On a light aircraft's control surface, a wire link has to be clamped to a swinging horn so that its length can be set with a hex key.

- Horn: plastic, 2 mm thick, with a 3.2 mm hole. The connector swivels in it by 20° each way and must not fall out.
- Wire: 1.8 mm diameter, running square to the hole's axis, 3.1 mm from the horn's face.
- Load along the wire: up to 23 N in either direction, with vibration.
- The wire must be released and clamped again many times.
- It works in the open under the wing, near wet grass.
- Quantity: 6,000 a year.

Every main surface is round about one axis, so the piece is turned from brass bar. Brass cuts quickly, takes a small thread well and does not rust.

A 3 mm pin, 4.3 mm long, swivels in the horn with 0.2 mm of play. A groove 2.3 mm below the shoulder takes a standard 2.3 mm clip and leaves about 0.3 mm of end float on the 2 mm horn.

The body is 7 mm across and 9 mm long. A 2 mm cross hole sits 3 mm above the shoulder, in line with the wire. The 23 N load then bends the pin at the shoulder with 69 N mm, or 69 / 2.65 = 26 MPa.

An M3 screw comes down from the top onto the wire, with 5 mm of thread engaged and 2 mm of wall round it. An M3 × 6 screw presses the wire to the floor of its hole with its head still 0.8 mm clear of the body, so the head never stops it short of clamping. Vibration could still work the screw loose and free the control surface, so it goes in with removable thread locker, put on afresh each time the wire is clamped.

The part in build123d (millimetres):

```python
"""Pushrod connector. The screw connector: its pin swivels in the horn and its screw clamps the pushrod. z = 0 is the shoulder."""

from build123d import *

ROD_HOLE = 2
STOPPER_D, STOPPER_LENGTH, STOPPER_PIN, STOPPER_PIN_LENGTH, STOPPER_HOLE_AT = 7, 9, 3, 4.3, 3
CLIP_D, CLIP_T, CLIP_AT = 2.3, 0.6, 2.3  # DIN 6799 groove
UP, DOWN = (Align.CENTER, Align.CENTER, Align.MIN), (Align.CENTER, Align.CENTER, Align.MAX)
STOPPER_TAP_DEPTH = 7.3

with BuildPart() as stopper:
    Cylinder(STOPPER_D / 2, STOPPER_LENGTH, align=UP)
    chamfer(stopper.edges().group_by(Axis.Z)[-1], 0.4)
    Cylinder(STOPPER_PIN / 2, STOPPER_PIN_LENGTH, align=DOWN)
    chamfer(stopper.edges().group_by(Axis.Z)[0], 0.3)
    with BuildSketch(Plane.XY.offset(-CLIP_AT)):
        Circle(STOPPER_PIN)
        Circle(CLIP_D / 2, mode=Mode.SUBTRACT)
    extrude(amount=-CLIP_T - 0.05, mode=Mode.SUBTRACT)
    with Locations((0, 0, STOPPER_LENGTH)):
        Cylinder(1.5, STOPPER_LENGTH - STOPPER_HOLE_AT, align=DOWN, mode=Mode.SUBTRACT)
        Cylinder(1.25, STOPPER_TAP_DEPTH, align=DOWN, mode=Mode.SUBTRACT)
    with Locations((0, 0, STOPPER_HOLE_AT)):
        Cylinder(ROD_HOLE / 2, STOPPER_D + 1, rotation=(90, 0, 0), mode=Mode.SUBTRACT)

result = stopper.part
```
